A lead screw motor drives a metering syringe, and this part holds that motor with its axis 71 mm above a sheet deck. With the axis as datum, the motor is 42.3 mm square with a 22 mm boss 2 mm high and M3 threads on a 31 mm square; two 6 mm guide rods with M3 threads in their ends arrive from the opposite side, 19 mm to the left and right at axis height, and carry the screw's 120 N thrust back to the syringe. At full stroke a slider, 12 mm above and below the axis and 11 mm to one side of it and 26 mm to the other, stops against the part, led by a nut flange 22 mm across that stands 5.2 mm proud with its screw heads; the deck is drilled for M4 screws 17 mm to either side. The position is dry, and we need 1,500 a year.

The motor's boss and the rods' seats set the alignment of the drive, so both are machined in one set-up from 6061-T6 plate, 50 mm wide and 93 mm high, then anodised.

Thickness follows from what must fit inside. A 24 mm recess, 5.6 mm deep, takes the nut's flange and screw heads at full stroke, and the motor's boss needs 2 mm from the other side. That is 7.6 mm, so the plate is 8 mm thick. The slider's face then lands flat on it as the end stop.

The rods sit 2.5 mm deep in the inner face. Their screws come from the motor's side, where the motor covers them, so the heads are sunk 3.2 mm. That leaves a 2.3 mm web: 60 N a rod over π x 5.5 x 2.3 = 40 mm² is 1.5 MPa in shear.

The plate itself runs down to the deck as the foot, with two M4 threads in its lower edge and 2 mm of metal on each side of them.

The part in OpenSCAD (millimetres):

```openscad
// Motor mount.

$fn = 96;
eps = 0.01;

// directions, as the turn that points z along them
DOWN = [180, 0, 0];
LEFT = [0, -90, 0];
RIGHT = [0, 90, 0];

PITCH = 0.7;  // M4 metric coarse thread
CLEAR = 3.4;  // M3 clearance hole
DECK = 56;
MOTOR_PILOT = 22;
MOTOR_HOLES = [for (a = [-15.5, 15.5], b = [-15.5, 15.5]) [a, b]];
HEAD_Y = 50;
SYRINGE_Z = 127;
STROKE = 30;
ROD_D = 6;
RODS = [-19, 19];
ROD_SEAT = 2.5;
ROD_SINK = 3.2;
SYRINGE_FOOT = DECK - SYRINGE_Z;
SLIDER_L = 50;
MOUNT_X = [SLIDER_L + STROKE, SLIDER_L + STROKE + 8];
MOUNT_TOP = 22;
MOUNT_FEET = [for (y = [-17, 17]) [(MOUNT_X[0] + MOUNT_X[1]) / 2, y, SYRINGE_FOOT]];

x = MOUNT_X[0];
thick = MOUNT_X[1] - MOUNT_X[0];
through = thick + eps;

module block(xs, ys, zs) {
    translate([xs[0], ys[0], zs[0]])
        cube([xs[1] - xs[0], ys[1] - ys[0], zs[1] - zs[0]]);
}

// Holes into the face that looks along out.
module holes(points, out, d, depth) {
    for (p = points)
        translate(p) rotate(out) translate([0, 0, -depth])
            cylinder(d = d, h = depth + eps);
}

module tapped(points, out, d, depth) {
    holes(points, out, d, depth);
    holes(points, out, d - PITCH, depth + 2 * PITCH);
}

// Both rods' seats in the plate's inner face, and their screws' counterbores in the outer.
module rod_seats(inner, outer) {
    holes([for (y = RODS) [inner, y, 0]], LEFT, ROD_D, ROD_SEAT);
    holes([for (y = RODS) [outer, y, 0]], RIGHT, 6.5, ROD_SINK);
    holes([for (y = RODS) [outer, y, 0]], RIGHT, CLEAR, through);
}

module mount() {
    difference() {
        block(MOUNT_X, [-HEAD_Y / 2, HEAD_Y / 2], [SYRINGE_FOOT, MOUNT_TOP]);
        holes([[x, 0, 0]], LEFT, MOTOR_PILOT + 0.1, through);
        holes([[x, 0, 0]], LEFT, 24, 5.6);  // room for the nut's flange
        holes([for (p = MOTOR_HOLES) [x, p[0], p[1]]], LEFT, CLEAR, through);
        rod_seats(MOUNT_X[0], MOUNT_X[1]);
        tapped(MOUNT_FEET, DOWN, 4, 11.2);
    }
}

mount();
```
